An operator rocks this part through 80 degrees, about once a second, to turn the pump shaft of a bench press. Heights are from the shaft's axis with the part upright: the shaft is 18 mm across with a 12 mm cross hole, and round it sits a 31 mm hub with a 15 mm hole above the shaft and a 12 mm hole below it, whose floor is at -12.5 mm; an M6 set screw along the shaft's axis ends 5.5 mm from the part's centreline, and a plastic grip with an M12 thread 34 mm deep starts at 233.5 mm. The hand pulls at 275 mm, square to the shaft, with about 40 N in normal use and 200 N at worst against the end stops; the part is touched and wiped all day, and 300 are needed a year.

The 12 mm hole in the shaft sets the weakest section. At the shoulder above it a 200 N pull gives 200 x 264.5 mm = 52.9 N m, or 315 MPa in the 11.96 mm shank, and about 520 in the fillet. Plain C45 bar yields at about 340, so I take 42CrMo4 hardened to 38 HRC. It is turned, ground and chromed against hands and cleaning.

The shank is plain, since a thread would cut into that section. It is 23 mm long and stands on the hub's floor. The shoulder then lies 10.5 mm above the axis, 1.5 mm clear of the shaft, so the 1.2 mm fillet does not touch the hole's edge.

The set screw bears on a shallow flat. It faces along the shaft, on the neutral axis of the pull, where it costs little strength.

Above the shoulder the rod is 14.96 mm across, to fit the hub's 15 mm hole, and ends in an M12 stud 31 mm long for the grip.

CAD program (build123d, mm):

```python
"""Lever. Hardened and tempered, with a plain ground shank: a hand's full force bends it at 315 N/mm2, and 520 in the fillet.
z = 0 is the shoulder, 10.5 above the shaft's axis; SHAFT_Z and GRIP_Z are heights above the press's underside."""

import math
from build123d import *

RUN = 0.04  # running or locating clearance, taken off the shaft
HONE = 0.2
BREAK = 0.3
BEVEL = 1
SHAFT_Z = 24
LEVER_D = 15
LEVER_SEAT, LEVER_SHANK_D, LEVER_SHANK_L, LEVER_FILLET, LEVER_FLAT, LEVER_FLAT_L = 10.5, 12, 23, 1.2, 5.5, 8
GRIP_THREAD = 12
GRIP_STUD = 31
GRIP_Z = 257.5
LEVER_Z = SHAFT_Z + LEVER_SEAT
COARSE = {4: 0.7, 6: 1, 8: 1.25, 10: 1.5, 12: 1.75, 14: 2, 16: 2}
UP = (0, 0, 1)


def outline(points, at=(0, 0, 0), way=UP):
    corners = [Vector(p[0] / 2, p[1]) for p in points]
    path = []
    for k, (point, corner) in enumerate(zip(points, corners)):
        beside = corners[k - 1], corners[(k + 1) % len(corners)]
        path += [corner + (other - corner).normalized() * point[2] for other in beside] if len(point) > 2 else [corner]
    frame = Plane(origin=at, z_dir=way)
    with BuildSketch(Plane(origin=at, x_dir=frame.x_dir, z_dir=-frame.y_dir)) as half:
        Polygon(*path, align=None)
    return half.sketch


def stud(d, pitch, shoulder, length):
    """A male thread from its relief at the shoulder to its chamfered tip; a negative length points down."""
    root, step = d - 1.5 * pitch, math.copysign(pitch, length)
    return [(root, shoulder), (root, shoulder + 2 * step), (d, shoulder + 2.75 * step), (d, shoulder + length - 0.75 * step), (root, shoulder + length)]


def circles(builder, d, z):
    """The round edges of that diameter at that height."""
    return builder.edges().filter_by(GeomType.CIRCLE).filter_by(lambda edge: abs(2 * edge.radius - d) + abs(edge.arc_center.Z - z) < 0.001)


d, shank, length = LEVER_D - RUN, LEVER_SHANK_D - RUN, GRIP_Z - LEVER_Z
with BuildPart() as lever:
    revolve(outline([(0, -LEVER_SHANK_L), (shank, -LEVER_SHANK_L, BEVEL), (shank, 0), (d, 0, HONE), (d, length, BREAK),
                     *stud(GRIP_THREAD, COARSE[GRIP_THREAD], length, GRIP_STUD), (0, length + GRIP_STUD)]), Axis.Z)
    fillet(circles(lever, shank, 0), LEVER_FILLET)
    with Locations((LEVER_FLAT + LEVER_SHANK_D / 2, 0, -LEVER_SEAT)):  # flat for the set screw, on the neutral axis
        Box(LEVER_SHANK_D, LEVER_SHANK_D, LEVER_FLAT_L, mode=Mode.SUBTRACT)

result = lever.part
```
